- Weather cover for the electronics on top of a spraying drone; it comes off for service.
- Datum: the aircraft's middle at floor level; x right, y rear, z up, mm.
- Two 10 mm posts carry it. Their tops are at z 686, at (0, -36) and (0, 76), each with a tapped M4 hole.
- Under it: an octagonal deck 419 across, top at z 602, with bolt heads to z 607. Modules and leads in the middle reach z 628.
- Side panels stand on all four sides, faces 212 from the middle, top edges at z 607. Water must run off outside them.
- Whole aircraft under 800 high.
- Rotor wash, hosing, chemicals and strong sun.
- 200 a year.

A cover 440 mm square at 200 a year suits vacuum forming: one raised tool, one sheet, then trimming and two drilled holes. I use ASA because it stands sunlight, in orange so that the aircraft is seen. The sheet is 3 mm thick before forming: about 0.19 m² of it is stretched to about 0.28 m², trim included, and 3 x 0.19 / 0.28 leaves the drawn 2 mm as an average. The wall will be thinner where the sheet is drawn furthest.

The rim is at z 603, so it hangs 4 mm below the side panels' top edges, with 5 to 6 mm of air in front of them. Water drips off outside, and the canopy lifts straight up without catching.

The posts are much taller than the modules, so the middle rises in a hump to meet them. Its curved flanks and the step round the deck stiffen a sheet that only two screws hold. The hump ends in a shallow valley at z 688, where the sheet lies flat on the posts; the ridge on its left and right stays just under z 700 and shields the screw heads, while nose and tail are open so that water runs out. The outer walls lean in by about 4° to release from the tool. The holes are 5 mm for M4.

The part in CadQuery (millimetres):

```python
"""Canopy."""

import cadquery as cq

SKIN = 2
CANOPY_TRIM = 12  # what is cut off under the formed rim
CANOPY_RIM, CANOPY_TOP = 603, 688
CANOPY_POST_YS = (-36, 76)
CANOPY_STEPS = [-0.3, -0.15, 0, 0.2, 0.45, 0.7, 1, 1.3, 1.6, 1.9, 2.2, 2.5, 2.8, 3.1, 3.35, 3.6, 3.85, 4.1, 4.35, 4.6, 4.85, 5.1, 5.35, 5.6, 5.9, 6.2, 6.5, 6.8, 7.1, 7.4, 7.7, 8]  # where its sections lie between the rings
CANOPY_RINGS = [  # right half, from nose to tail: rim, lip, shoulder, deck, foot of the hump, flank, ridge, valley
    [(x, y, CANOPY_RIM) for x, y in ((45, -220), (145, -220), (180, -220), (220, -180), (220, -145), (219, -60), (219, 70), (219, 96), (219, 110), (219, 126), (219, 148), (219, 180), (180, 220), (145, 220), (45, 220))],
    [(45, -219, 616), (145, -219, 616), (179, -219, 616), (219, -179, 616), (219, -145, 616), (218, -60, 614), (218, 70, 614), (218, 96, 614), (217, 110, 626), (217, 126, 628), (217, 148, 628), (217, 179, 628), (179, 218, 628), (145, 218, 628), (45, 218, 628)],
    [(45, -215, 631), (143, -215, 631), (176, -214, 631), (213, -175, 631), (213, -143, 631), (214, -60, 623), (214, 70, 623), (214, 96, 623), (213, 110, 652), (213, 126, 653), (213, 148, 653), (213, 176, 652), (176, 214, 650), (143, 214, 650), (45, 214, 650)],
    [(43, -196, 634), (132, -194, 634), (160, -188, 634), (190, -155, 634), (193, -128, 633), (194, -52, 625), (194, 66, 625), (192, 96, 625), (192, 110, 654), (192, 126, 655), (192, 147, 655), (188, 172, 654), (160, 199, 654), (128, 201, 654), (43, 201, 654)],
    [(40, -168, 636), (108, -162, 636), (132, -148, 635), (154, -124, 634), (162, -100, 632), (165, -40, 630), (163, 60, 630), (158, 94, 631), (156, 109, 655), (155, 124, 656), (153, 143, 656), (147, 164, 656), (128, 182, 656), (100, 186, 656), (40, 188, 656)],
    [(32, -112, 662), (72, -106, 664), (87, -96, 664), (100, -79, 664), (106, -60, 664), (109, -20, 664), (109, 55, 664), (107, 85, 664), (105, 100, 664), (103, 112, 664), (99, 128, 664), (93, 142, 664), (83, 152, 663), (66, 157, 662), (30, 160, 661)],
    [(25, -74, 686), (52, -69, 692), (65, -61, 696), (75, -48, 698), (80, -34, 699), (82, -6, 700), (82, 50, 700), (81, 75, 700), (80, 87, 699), (78, 98, 698), (75, 108, 697), (70, 117, 696), (62, 124, 694), (50, 128, 691), (24, 130, 686)],
    [(18, -60, 688), (37, -57, 690), (46, -50, 692), (52, -40, 695), (55, -28, 696), (56, 0, 697), (56, 48, 697), (56, 70, 697), (55, 81, 696), (54, 91, 695), (52, 99, 694), (49, 106, 693), (44, 111, 691), (36, 114, 689), (17, 115, 688)],
    [(x, y, CANOPY_TOP) for x, y in ((12, -53), (24, -51), (30, -45), (33, -36), (34, -24), (35, 2), (35, 46), (35, 66), (35, 76), (34, 85), (33, 92), (31, 97), (28, 101), (23, 103), (11, 104))],
    [(x, y, CANOPY_TOP) for x, y in ((7, -46), (13, -45), (17, -41), (19, -33), (20, -22), (20, 3), (20, 45), (20, 63), (20, 72), (20, 80), (19, 86), (18, 90), (16, 93), (13, 95), (6, 96))],
]


def blend(points, t, closed):
    """The point at t on the smooth (quadratic) curve that the polygon guides."""
    n, k = len(points), min(int(t), len(points) - (1 if closed else 3))
    a, b, c = (points[(k + i) % n] for i in range(3))
    start = a if k == 0 and not closed else (a + b) * 0.5
    end = c if k == n - 3 and not closed else (b + c) * 0.5
    f = t - k
    return start * (1 - f) ** 2 + b * (2 * f * (1 - f)) + end * f**2


CANOPY_NET = [[cq.Vector(*p) for p in ring] + [cq.Vector(-x, y, z) for x, y, z in ring[::-1]] for ring in CANOPY_RINGS]


def canopy_rib(u):
    return [blend(ring, u % len(ring), True) for ring in CANOPY_NET]


# each rib with a close neighbour, which gives the direction along the ring
CANOPY_RIBS = [(canopy_rib(k / 3), canopy_rib(k / 3 + 0.01)) for k in range(3 * len(CANOPY_NET[0]))]


def canopy_ring(v, inset, z=None):
    points = []
    for rib, neighbour in CANOPY_RIBS:
        here = blend(rib, v, False)
        normal = (blend(neighbour, v, False) - here).cross(blend(rib, v + 0.01, False) - here).normalized()
        p = here - normal * inset
        points.append(cq.Vector(p.x, p.y, p.z if z is None else z))
    edge = cq.Edge.makeSpline(points, periodic=True, parameters=list(range(len(points) + 1)))
    return cq.Wire.assembleEdges([edge])


def canopy_body(inset=0):
    ends = {CANOPY_STEPS[0]: CANOPY_RIM - CANOPY_TRIM, CANOPY_STEPS[-1]: CANOPY_TOP - inset}
    return cq.Workplane(obj=cq.Solid.makeLoft([canopy_ring(v, inset, ends.get(v)) for v in CANOPY_STEPS]))


below_rim = cq.Workplane("XY", origin=(0, 0, CANOPY_RIM)).rect(600, 600).extrude(-5 * CANOPY_TRIM)

canopy = (
    canopy_body()
    .cut(below_rim)
    .cut(canopy_body(SKIN))
    .copyWorkplane(cq.Workplane("XY", origin=(0, 0, CANOPY_TOP)))
    .pushPoints([(0, y) for y in CANOPY_POST_YS])
    .hole(5, SKIN + 4)
)

result = canopy
```
